Six of these a year carry the magnets of a frameless motor, in the waist and hip-turning drives of a walking robot.

Zero is the front end of the shaft's seat, rearward negative. The shaft is 26.05 mm from 0 to −11, with a 3 mm wide key that stands up to 14.2 mm radius. The magnet ring has a 72 mm bore and reaches from −6.5 to −33.5; it must be stopped at its front. At −11 a ball bearing begins whose inner ring is 28.8 mm across, and only that ring may be touched. The bearing's carrier, 43 mm across, runs on rearward inside the magnets. In front, a fixed grease shield from −3.2 to −4.2 has a 32.4 mm hole, which the hub should nearly fill.

Peak torque is 12 N m, top speed 2,750 rpm. The joint has to feel light when pushed back.

Twelve newton metres are little on a 72 mm bore: 333 N over some 6,100 mm² of glue is under 0.1 MPa. Inertia decides the shape, so the hub is a thin cup of 7075 aluminium, turned from one piece.

A 2.5 mm web joins the boss to a sleeve with a wall of about 2.5 mm. Six 12 mm holes lighten the web. The sleeve is 71.94 mm outside, which leaves a 0.06 mm glue line on the diameter, and a 76 mm lip stops the magnets at the front. Inside, 67 mm clears the bearing's carrier by 12 mm all round.

The boss is 32 mm across and runs in the shield's hole with 0.2 mm to spare, so little grease gets past. Its last millimetre is turned down to 28.5 mm, to bear on the inner ring alone. The bore is 26.00 mm, a press fit on the shaft, with a broached keyway.

CAD program (CadQuery, mm):

```python
"""Ribbed rotor hub. z points to the front; the front end of the shaft's seat, the brief's zero, lies at z = -24."""

import cadquery as cq

LEAD_IN = 0.4  # chamfer on seats, spigots and shaft ends
OVER = 0.02  # the keyway is so much wider than the key
BOND = 0.06  # glue line, on the diameter
SUN_TEETH = 30
FLOAT = 0.5  # end play between parts that turn past each other
WEB_T = 3
FLANGE_SPIGOT = 2
CARRIER_T = 4
KEY_W = 3
KEY_WAY = 1.4
HUB_SEAT_D = 26
HUB_SEAT_L = 11
HUB_WALL = 2.5
WINDING_H = 4

module = 1
pinion_w = 9
wheel_w = 7
stack = 25
rotor_bore = 72

sun_d = module * (SUN_TEETH + 2)
carrier_front = -FLANGE_SPIGOT - FLOAT
planet_front = carrier_front - CARRIER_T - FLOAT
planet_step = planet_front - pinion_w
planet_back = planet_step - wheel_w
web_front = planet_back - FLOAT
web_back = web_front - WEB_T
sun_back = web_front - FLOAT
hub_back = sun_back - HUB_SEAT_L
stack_front = web_back - 1 - WINDING_H
stack_back = stack_front - stack

web, shoulder, end = web_back - 2.5, stack_front + 1, stack_back - 1
rim_bore = rotor_bore - 2 * HUB_WALL

sleeve = (
    cq.Workplane("XY", origin=(0, 0, hub_back + 1))
    .circle(sun_d / 2)
    .extrude(sun_back - hub_back - 1)
    .faces("<Z").edges().chamfer(LEAD_IN)
    .faces("<Z").workplane()
    .circle((HUB_SEAT_D + 2.5) / 2)
    .extrude(1)
    .faces(">Z").workplane()
    .hole(HUB_SEAT_D)
    .faces("<Z or >Z").edges().chamfer(LEAD_IN)
)

rotor_seat = (
    cq.Workplane("XY", origin=(0, 0, shoulder))
    .circle((rotor_bore + 4) / 2)
    .extrude(web - shoulder)
    .edges("%CIRCLE").chamfer(LEAD_IN)
    .faces("<Z").workplane()
    .circle((rotor_bore - BOND) / 2)
    .extrude(shoulder - end)
    .faces("<Z").workplane()
    .hole(rim_bore, stack_front - end)
    .faces("<Z").edges().chamfer(LEAD_IN)
    .faces(">Z").workplane()
    .hole(HUB_SEAT_D + 2)
    .faces(">Z").workplane()
    .polarArray((rim_bore + sun_d) / 4, 0, 360, 6)
    .hole(12)
)

keyway = cq.Workplane("XY", origin=(0, 0, hub_back)).box(
    HUB_SEAT_D / 2 + KEY_WAY, KEY_W + OVER, HUB_SEAT_L, centered=(False, True, False)
)

hub = rotor_seat.union(sleeve).cut(keyway)

result = hub
```
